Between a small two-stroke's inlet manifold and its crankcase, this part seats the one-way reed valve. It also closes the manifold's open back.

Datum: centre of the crankcase inlet, x to the right and y up, seen from the crankcase.

- Crankcase opening: 40 × 69 mm. M5 screws pass through at (±15.5, ±41).
- Reed: one steel sheet, 35 × 44 mm, centred on the datum, with two petals that bend below y = 11. M3 screws hold it at (±9, 17).
- Manifold channel, open toward this part: 38 mm wide from y = 9 to −21, then 21 mm wide down to −125.5. The manifold's walls beside it are 3 mm thick.
- Carburettor: 21 mm bore at (0, −115). Its M5 screws arrive at (17.5, −124) and (−17.5, −106) and need threads here.
- Petrol and oil mist.
- 300 a year.

The part is a valve seat, a cover and a nut plate at once, and flat sheet does all three. It is laser-cut from 5052 to the manifold's outline, so the 3 mm walls seal along their whole width.

Two windows, each 13.5 × 26 mm, open 687 mm² together. That is twice the carburettor's 346 mm², so the windows do not throttle the engine. A 5 mm bar between them supports the petals' inner edges. The petals overlap the windows by at least 1.5 mm.

The thickness of 5 mm gives the carburettor's M5 screws six turns of thread, so no loose nuts lie behind the manifold. The reed's M3 holes are tapped too. The crankcase screws pass through 5.5 mm holes. The reed side must stay flat and free of burrs.

CAD program (CadQuery, mm):

```python
"""Reed plate. The reed lies on the face at z = 5, which looks toward the crankcase."""

import math
import cadquery as cq

CLEAR = {3: 3.4, 4: 4.5, 5: 5.5, 6: 6.6, 8: 9.0}
INLET_FLANGE_W = 48
INLET_SCREW = (15.5, 41)
REED_PLATE_T = 5
REED_WINDOW = (13.5, 26)
REED_WINDOW_X = 9.25
REED_WINDOW_Z = -6
REED_SCREW = (9, 17)
MANIFOLD_W = 27
MANIFOLD_BOSS_R = 5.5
MANIFOLD_BLEND = 4.2
CARB_Z = -115
CARB_SCREW = (17.5, -9)
CARB_FLANGE_D = 30  # its two screws lie on a line through the bore, one over and one under the throttle shaft
BOTH = (1, -1)


def corners(x, y):
    return [(x, y), (-x, y), (-x, -y), (x, -y)]


INLET_HOLES, CARB_HOLES = corners(*INLET_SCREW), [(s * CARB_SCREW[0], CARB_Z + s * CARB_SCREW[1]) for s in BOTH]
REED_HOLES = [(s * REED_SCREW[0], REED_SCREW[1]) for s in BOTH]


def inlet_flange():
    return (
        cq.Workplane("XY")
        .rect(INLET_FLANGE_W, 2 * (INLET_SCREW[1] + MANIFOLD_BOSS_R))
        .extrude(REED_PLATE_T)
        .edges("|Z")
        .fillet(MANIFOLD_BOSS_R)
    )


def carburettor_flange():
    length = 2 * math.hypot(*CARB_SCREW) + 2 * MANIFOLD_BOSS_R
    angle = math.degrees(math.atan2(CARB_SCREW[1], CARB_SCREW[0]))
    center = cq.Workplane("XY", origin=(0, CARB_Z, 0))
    bore = center.circle(CARB_FLANGE_D / 2).extrude(REED_PLATE_T)
    ears = center.slot2D(length, 2 * MANIFOLD_BOSS_R, angle).extrude(REED_PLATE_T)
    return bore.union(ears)


def manifold_outline():
    """The outer wire at z = 5, with its inner corners blended."""
    body = (
        inlet_flange()
        .union(cq.Workplane("XY").center(0, CARB_Z / 2).rect(MANIFOLD_W, -CARB_Z).extrude(REED_PLATE_T))
        .union(carburettor_flange())
    )
    wire = body.faces(">Z").wires().val()
    return wire.offset2D(MANIFOLD_BLEND)[0].offset2D(-MANIFOLD_BLEND)[0]


windows = (
    cq.Workplane("XY")
    .pushPoints([(s * REED_WINDOW_X, REED_WINDOW_Z) for s in BOTH])
    .rect(*REED_WINDOW)
    .extrude(REED_PLATE_T)
    .edges("|Z")
    .fillet(3)
)

plate = cq.Workplane("XY").add(manifold_outline()).toPending().extrude(-REED_PLATE_T).cut(windows)

# M5 and M3 threads, and clearance for M5
for d, places in ((5, CARB_HOLES), (3, REED_HOLES), (CLEAR[5], INLET_HOLES)):
    plate = plate.cut(cq.Workplane("XY").pushPoints(places).circle(d / 2).extrude(REED_PLATE_T))

result = plate
```
